- Right side wall of a benchtop UV unit, through which a lamp drawer is pulled out for service.
- Datum: middle of the lower rail's top edge, x to the front, z up.
- Frame round it: lower rail at z 0, top rail at z 127, posts at x ±330 mm. Rails and posts have slots 2.5 mm wide and 6 mm deep; the corner caps above z 127 have none.
- The drawer with its slides passes at x -97 to 277, z 6 to 77 mm.
- Behind the drawer, hands must reach a curtain roller at x -120.
- A screwed cover closes the opening. It needs M4 anchorages at x -223 and 293, z 19.5 and 69.5, and at x -75 and 145, z 94.
- An earth wire ends at x 100, z 110 on an M4 stud.
- Load: the 7 kg drawer leaning on the cover, 69 N.
- 40 a year.

This wall has to sit in the frame's slots and still let a whole lamp drawer through. It is laser cut from 2 mm 5052-H32 and powder coated; in a 2.5 mm slot that leaves 0.5 mm for both coats.

The sheet enters the posts and the top rail by 5.5 mm and stands on the floor of the lower slot. Its upper corners are notched 6 x 6 mm, because the caps there have no slots.

The opening is 500 x 83 mm, from 3 to 86 mm above the lower rail. That clears the drawer by 3 mm below and 9 mm above. To the rear it runs on 118 mm past the drawer, which gives a hand room at the roller.

Six 5.4 mm holes take clinch nuts for the cover, 8 mm outside the opening's sides and top. The strip below is too narrow for any. A 4.5 mm hole takes the earth stud.

The model, in OpenSCAD:

```openscad
// Service wall, seen from outside: x runs to the rear, y up from 88 mm below the lower rail's top edge.

$fn = 96;

IN_X = 330;  // half the room between the rails
BOTTOM = 50;
TOP = 254;
RAIL = 39;
SILL = 38;  // height of the lower rails
RAIL_Z = TOP - RAIL;
SILL_Z = BOTTOM + SILL;
SLOT_DEEP = 6;  // for the coated walls
WALL_T = 2;
WALL_GRIP = 5.5;
// opening in the right wall, for the lamp drawer and for setting the shutter
SERVICE_X = 35;
SERVICE_L = 500;
SERVICE_Z = [91, 174];
COVER_LAP = 16;
COVER_PITCH = [220, 50];
EARTH_XY = [-100, 198];
CLEAR_4 = 4.5;
CLINCH_SHANK = 5.4;
SIDES = [1, -1];

SERVICE_MIDDLE = [-SERVICE_X, (SERVICE_Z[0] + SERVICE_Z[1]) / 2];
SERVICE_H = SERVICE_Z[1] - SERVICE_Z[0];
COVER_SCREWS = [
    for (u = SIDES, v = SIDES) [u * (SERVICE_L + COVER_LAP) / 2, v * COVER_PITCH[1] / 2],
    for (u = SIDES) [u * COVER_PITCH[0] / 2, (SERVICE_H + COVER_LAP) / 2]
];

module block(x0, x1, y0, y1) {
    translate([x0, y0]) square([x1 - x0, y1 - y0]);
}

module rounded(length, width, radius) {
    offset(r = radius) square([length - 2 * radius, width - 2 * radius], center = true);
}

module wall_blank(half) {
    low = SILL_Z - SLOT_DEEP;
    block(-half - WALL_GRIP, half + WALL_GRIP, low, RAIL_Z - 0.5);
    block(-half + 0.5, half - 0.5, low, RAIL_Z + WALL_GRIP);
}

linear_extrude(WALL_T)
    difference() {
        wall_blank(IN_X);
        translate(SERVICE_MIDDLE) {
            rounded(SERVICE_L, SERVICE_H, 5);
            // clinch nuts of the cover
            for (screw = COVER_SCREWS)
                translate(screw) circle(d = CLINCH_SHANK);
        }
        // earth stud
        translate(EARTH_XY) circle(d = CLEAR_4);
    }
```
